Between a drone's fuselage and each of its booms lies a short stretch of wing. This part is its upper surface.

- Bay: 305 mm from the fuselage fitting to the boom fitting, with a constant section. Chord 255 mm, thickness 39.5 mm, 4% camber, NACA four-digit shape.
- A lower skin meets it on the chord plane, at the leading and trailing edges.
- At both ends a spigot reaches 14 mm under the skin and is bonded to it. In between, a foam core supports the surface up to 27 mm from the trailing edge.
- The tail pushes up or down with 108 N on the end of each boom, about 1,010 mm behind the wing's spar. The closed wing section must carry that twist to the fuselage.
- Sun, salt and hand loads in rigging.
- Two per aircraft, one on each side, for 40 aircraft a year. One shape for both sides is preferred.

What decides the wall here is twist: 108 N x 1.01 m = 109 N m. The closed section encloses about 6,900 mm², so the shear flow is 109,000 / (2 x 6,900) = 7.9 N/mm. With 1.15 mm of PC-ABS that is 6.9 MPa, and the bonded foam core keeps the sheet from buckling.

The skin is thermoformed over a tool and routed to size. Because the section is constant along the span, one shape serves both sides of the aircraft, and 80 pieces a year share one tool.

It is split from the lower skin on the chord plane, so it draws straight off the tool. Its edge stops 0.075 mm above that plane, which gives the two skins a 0.15 mm bond line. At each end it is 0.1 mm short of the neighbouring fitting. No holes or ribs interrupt it.

The part in build123d (millimetres):

```python
"""Centre upper skin."""

import math
from build123d import *

CENTRE_SKIN = 1.15
WING_SKIN = 0.9
GLUE = 0.1
PARTING = 0.075
BOOM_Y = 550
SADDLE_Y = 150
WING_ROOT, WING_OUT = (645, 722, 977, 39.5), (1800, 796, 934, 17)
TRAILING_EDGE = 2 * WING_SKIN
CAMBER, SAG = 0.04, 0.625  # NACA 4415 at the root to 4412; the chord line lies that share of the camber under the wing's plane
STUB = WING_ROOT[0] - BOOM_Y


def slab(x0, x1, y0=-2000, y1=2000, z0=-1000, z1=1000):
    return Solid.make_box(x1 - x0, y1 - y0, z1 - z0, Plane((x0, y0, z0)))


def foil_line(y, le, te, thick, camber, face, inset=0.0, span=(0, 1)):
    """The upper (1) or lower (-1) line of a NACA four-digit section, an inset under its surface."""
    def point(u):
        s = u * u
        half = 5 * thick * (0.2969 * u - 0.126 * s - 0.3516 * s ** 2 + 0.2843 * s ** 3 - 0.1036 * s ** 4) + min(TRAILING_EDGE, thick / 5) / 2 * s
        return Vector(le + s * (te - le), y, camber * (te - le) * (1 - SAG - ((s - 0.4) / (0.4 if s < 0.4 else 0.6)) ** 2) + face * half)
    u0, u1 = map(math.sqrt, span)
    points = []
    for u in (u0 + (u1 - u0) * k / 14 for k in range(15)):
        along = (point(u + 1e-6) - point(u - 1e-6)).normalized()
        points.append(point(u) + Vector(along.Z, 0, -along.X) * (face * inset))
    if span[1] == 1:  # the trailing edge is trimmed square
        points[-1].X = te
    return Edge.make_spline(points, parameters=list(range(15)))


def closed(first, second):
    """Two lines that run side by side, joined at their ends."""
    ends = [Edge.make_line(first @ k, second @ k) for k in (1, 0) if (first @ k - second @ k).length > 1e-4]
    return Wire([first, ends[0], second, *ends[1:]])


def wing_row(y):
    share = max(y - WING_ROOT[0], 0) / (WING_OUT[0] - WING_ROOT[0])
    return (y, *(a + (b - a) * share for a, b in zip(WING_ROOT[1:], WING_OUT[1:])), CAMBER)


def chord_z(y, le, te, thick, camber):
    return -SAG * camber * (te - le)


def skin_line(row, y, face, inset=0.0):
    """A skin's section, about its chord plane."""
    return foil_line(*row(y), face, inset).moved(Pos(0, 0, -chord_z(*row(y))))


def skin_of(row, y):
    return CENTRE_SKIN if row is wing_row and y < WING_ROOT[0] else WING_SKIN


def skin(row, y0, y1, face):
    """An upper (1) or lower (-1) skin, which ends a bond line short of the chord plane and of its neighbours."""
    band = Solid.make_loft([closed(skin_line(row, y, face), skin_line(row, y, face, skin_of(row, y0))) for y in (y0 + GLUE, y1 - GLUE)], ruled=True)
    return band & slab(0, 2100, -2000, 2000, *sorted((face * PARTING, face * 100)))


face = 1

with BuildPart() as sheet:
    add(skin(wing_row, 0, BOOM_Y - STUB - SADDLE_Y, face))

result = sheet.part
```
